- In a robot joint, this part holds the drive's circuit board and encoder read head behind the brake, and leads the board's heat into the motor's metal.
- Datum: the motor's rear face, z = 0. A raised ring there, Ø99.96 and 2 high, surrounds a Ø84 brake that is 18 high. Four M3 threads lie on Ø92 at ±20° and ±150°.
- Read head: Ø56 x 1.6, underside at z = 24.6, three M2 clearance holes on Ø51 at 0° and ±120°. It must be centred.
- Encoder ring: Ø42 at z = 26.8 to 31.8, locked by a set screw at 180°. Its ball bearing, Ø32 x 4, ends at z = 36.5 and must slide.
- Board: underside at z = 40, on four M3 studs on Ø98 at ±47° and ±118°. Its transistors, 1 mm high, cover 34 x 14 mm, centred at (4, 38), over a 3 mm thermal pad.
- Motor, brake and encoder leads rise at 180°. The bus cable runs down outside the wall at 44° and is tied to it at z = 21.
- The studs also carry a cover, at about 200 N each.
- 1000 a year.

Everything here shares one axis, so the part is a turned cup over the brake, in 6061 because it conducts heat and machines easily.

Its Ø100 skirt fits the motor's raised ring. The seats for read head and ball bearing are bored in line with it; the bearing's has 0.005 mm on the radius, so it is centred but still slides.

The wall is 3 mm and the deck 11.5 mm thick. The deck spreads the transistors' heat before the skirt carries it down. Four bosses, 3.5 mm high, hold the board off the deck, so the transistors press about half a millimetre into the pad.

The fixing screws pass through the deck with their heads sunk 4.5 mm, clear of the board. A 24 mm wide notch at the back lets the leads up, and a 5 mm radial hole there admits the key for the set screw. Two small holes in the wall take a cable tie.

The part in FreeCAD (millimetres):

```python
"""Drive carrier 32. The motor's rear face, z = 0 in the brief, is at z = 114.5 here; up is the same."""

import FreeCAD as App
import Part
from FreeCAD import Vector
from math import cos, degrees, radians, sin, tan

PLAY = 0.02
SNUG = 0.005  # on the radius of the bore that centres the encoder ring's bearing; it is finished to its gauged mate
LEAD = 0.5
PITCH = {2: 0.4, 2.5: 0.45, 3: 0.5, 4: 0.7, 5: 0.8, 6: 1, 8: 1.25, 10: 0.75, 12: 1.75, 16: 1.5}  # M10 and M16 are fine
CLEAR = {2: 2.4, 2.5: 2.9, 3: 3.4, 4: 4.5, 5: 5.5, 6: 6.6, 8: 9}
HEAD = {2: 3.8, 2.5: 4.5, 3: 5.5, 4: 7, 5: 8.5, 6: 10, 8: 13}
CUP_Z = 17
PILOT = 3
STEADY_W = 4
REAR_T = 6
RING_W = 5
RING_RISE = 6
READ_GAP = 0.6
BOARD_T = 1.6
POST_STUD = 6
POST_ANGLES, CARRIER_ANGLES, TIE_ANGLE = (47, 118, -118, -47), (20, 150, -150, -20), 44
CARRIER_WALL = 3
CARRIER_SUNK = 4.5
BOSS_D = 6.5
BOSS_H = 3.5
NOTCH_W = 24
NOTCH_R = 8
TIE_W = 4


class Size:
    """One size of drive cartridge and of the seam at its output. Round sizes are radii."""

    cup_l = 42
    journal = 15
    front_wall = 13
    stator_l = 32
    brake = 42
    brake_l = 18
    steady = (12.5, 16)  # bore and outside of the bearing under the output encoder
    posts = 49

    motor_z = CUP_Z + cup_l
    stator_z = motor_z + front_wall + 0.5
    rear_z = stator_z + stator_l + 1
    brake_z = rear_z + PILOT + REAR_T
    brake_top = brake_z + brake_l
    ring_z = brake_top + 1
    reader_z = ring_z + RING_W + READ_GAP
    outer_ring_z = reader_z + BOARD_T + READ_GAP
    board_z = brake_top + 22
    deck_z = board_z - BOSS_H
    steady_z = deck_z - STEADY_W
    reader = journal + 13
    skirt = posts + 1  # inside of the drive carrier
    carrier = skirt + CARRIER_WALL


def polar(radius, angle, z=0):
    return Vector(radius * cos(radians(angle)), radius * sin(radians(angle)), z)


def turned(points):
    """A turned piece, from the (radius, z) corners of its section."""
    corners = [Vector(r, 0, z) for r, z in points]
    face = Part.Face(Part.makePolygon(corners + corners[:1]))
    return face.revolve(Vector(0, 0, 0), Vector(0, 0, 1), 360)


def tapped(d, depth):
    """Cutter for a blind tapped hole, with its mouth at the origin and z pointing out of the metal."""
    drill_d = d - PITCH[d]
    drill_depth = depth + 2 * PITCH[d]
    point = drill_d / 2 * tan(radians(20))
    return turned([
        (0, 0), (d / 2, 0), (d / 2, -depth), (drill_d / 2, -depth),
        (drill_d / 2, -drill_depth), (0, -drill_depth - point),
    ])


def carrier_profile(s):
    """A cup over the brake. It centres the encoders' read head and the output ring's bearing, which slides in its bore; its thick deck takes the drive's heat into the joint's metal."""
    roof, floor, seat, bore = s.reader_z + 0.4, s.reader_z + BOARD_T, s.reader + PLAY, s.journal + RING_RISE + 1
    inner = [(s.skirt + LEAD, s.brake_z), (s.skirt, s.brake_z + LEAD), (s.skirt, roof), (seat + 0.3, roof), (seat, roof + 0.3), (seat, floor), (bore, floor)]
    ball = s.steady[1] + SNUG
    inner += [(bore, s.steady_z), (ball + 0.3, s.steady_z), (ball, s.steady_z + 0.3), (ball, s.deck_z - 0.3), (ball + 0.3, s.deck_z)]
    return inner + [(s.carrier, s.deck_z), (s.carrier, s.brake_z)]


def carrier_holes(s):
    holes = []

    # screws
    d, depth = CLEAR[3], s.deck_z - s.reader_z
    head = HEAD[3] + 0.5
    screw = turned([(0, 0), (head / 2, 0), (head / 2, -CARRIER_SUNK), (d / 2, -CARRIER_SUNK), (d / 2, -depth), (0, -depth)])
    holes += [screw.translated(polar((s.brake + s.skirt) / 2, angle, s.deck_z)) for angle in CARRIER_ANGLES]

    # posts
    stud = tapped(3, POST_STUD)
    holes += [stud.translated(polar(s.posts, angle, s.board_z)) for angle in POST_ANGLES]

    # reader
    reader = tapped(2, 5.5).rotated(Vector(0, 0, 0), Vector(1, 0, 0), 180)
    holes += [reader.translated(polar(s.reader - 2.5, angle, s.reader_z + BOARD_T)) for angle in (0, 120, 240)]

    # key
    key_l = s.brake - s.journal - RING_RISE + 0.5
    holes.append(Part.makeCylinder(5 / 2, key_l, Vector(-s.brake - 1, 0, s.outer_ring_z + RING_W / 2), Vector(1, 0, 0)))  # to the output ring's set screw

    # tie
    aside = degrees(TIE_W / s.carrier)
    for angle in (TIE_ANGLE - aside, TIE_ANGLE + aside):
        mouth = polar(s.carrier + 1, angle, s.brake_top + 3)
        holes.append(Part.makeCylinder(TIE_W / 2, CARRIER_WALL + 1.5, mouth, polar(1, angle + 180)))

    return holes


def back_notch(s, radius):
    """The cartridge's own leads come up behind the brake."""
    notch = Part.makeBox(NOTCH_W, NOTCH_W, s.board_z, Vector(-s.brake - NOTCH_W, -NOTCH_W / 2, 0))
    upright = [e for e in notch.Edges if abs(e.CenterOfMass.z - s.board_z / 2) < 0.01]
    return notch.makeFillet(radius, upright)


s = Size

part = turned(carrier_profile(s))
bosses = [Part.makeCylinder(BOSS_D / 2, BOSS_H, polar(s.posts, angle, s.deck_z)) for angle in POST_ANGLES]
part = part.multiFuse(bosses).removeSplitter()
part = part.cut(back_notch(s, NOTCH_R))
for hole in carrier_holes(s):
    part = part.cut(hole)

result = part
Part.show(result)
```
